One small hand screw should serve two places on a microscope, so that we stock a single part.

**Slide holder, two screws.** The holder is a 2 mm plate with 3.4 mm holes. It lies on a carriage 4.6 mm thick with M3 threads right through. The carriage's underside slides on the stage, so nothing may project there.

**Condenser clamp, one screw.** A sleeve of 42 mm outside and 35 mm inside diameter has a radial M3 thread. The screw presses on a 34.85 mm barrel inside it. A flat plate lies 4.2 mm above the screw's axis and reaches out over the head.

Users tighten and loosen the screws with bare fingers, often the clamp. Take 0.3 N m as the most they will ever see. Surfaces are wiped daily with 70% ethanol. At three per instrument we need 6,000 a year.

Both places must accept one length. Under the holder, 2 + 4.6 = 6.6 mm is the limit. At the clamp, the tip has to reach 3.6 mm in from the sleeve's surface. With 6 mm under the head, the tip stays 0.6 mm inside the carriage, and the clamp's head stands 2.4 mm off the sleeve, free to tighten.

The head is 7 mm across and 5.5 mm high, enough for two fingertips. Beneath the plate at the clamp it keeps 4.2 − 3.5 = 0.7 mm.

A smooth head would give too little grip. Wet fingers pinching with 30 N, at a friction of about 0.2, would turn it with only 0.2 × 30 × 7 = 42 N mm, so a clamp tightened with dry fingers might not come loose. The head therefore has a straight knurl of 0.5 mm pitch, 0.2 mm deep, between its chamfers, and the ridges catch wet skin too. I have the knurl cut, because rolling would swell the head. It is at most 7 mm across when finished, so that the 0.7 mm remains.

I turn the screw in one piece from brass C360 and chrome it against sweat and ethanol. The M3 thread is 5 mm long. Between thread and head is a neck of 2.3 mm diameter, 1 mm long, so the thread runs out before the head and the head seats flat.

That neck is the weakest section. At 300 N mm it sees 16 × 300 / (π × 2.3³) = 126 MPa in shear. Half-hard brass yields near 170 MPa in shear.

CAD program (CadQuery, mm):

```python
"""Holder screw."""

import cadquery as cq

z = -6
outside = [(3, -1), (2.3, 0), (7, 5.5)]
edge = 0.3
knurl_count, knurl_depth = 44, 0.2  # 0.5 mm pitch around the 7 mm head

(shank_d, shank_top), (neck_d, neck_top), (head_d, top) = outside

shank = (
    cq.Workplane("XY", origin=(0, 0, z))
    .circle(shank_d / 2)
    .extrude(shank_top - z)
    .faces("<Z")
    .chamfer(edge)
)
neck = (
    cq.Workplane("XY", origin=(0, 0, shank_top))
    .circle(neck_d / 2)
    .extrude(neck_top - shank_top)
)
head = (
    cq.Workplane("XY", origin=(0, 0, neck_top))
    .circle(head_d / 2)
    .extrude(top - neck_top)
    .faces("<Z or >Z")
    .chamfer(edge)
)

# V grooves of 90 degrees, shallower than the chamfers, so the seat stays whole
knurl = (
    cq.Workplane("XY", origin=(0, 0, neck_top))
    .polarArray(head_d / 2, 0, 360, knurl_count)
    .polygon(4, 2 * knurl_depth)
    .extrude(top - neck_top)
)

result = shank.union(neck).union(head.cut(knurl))
```
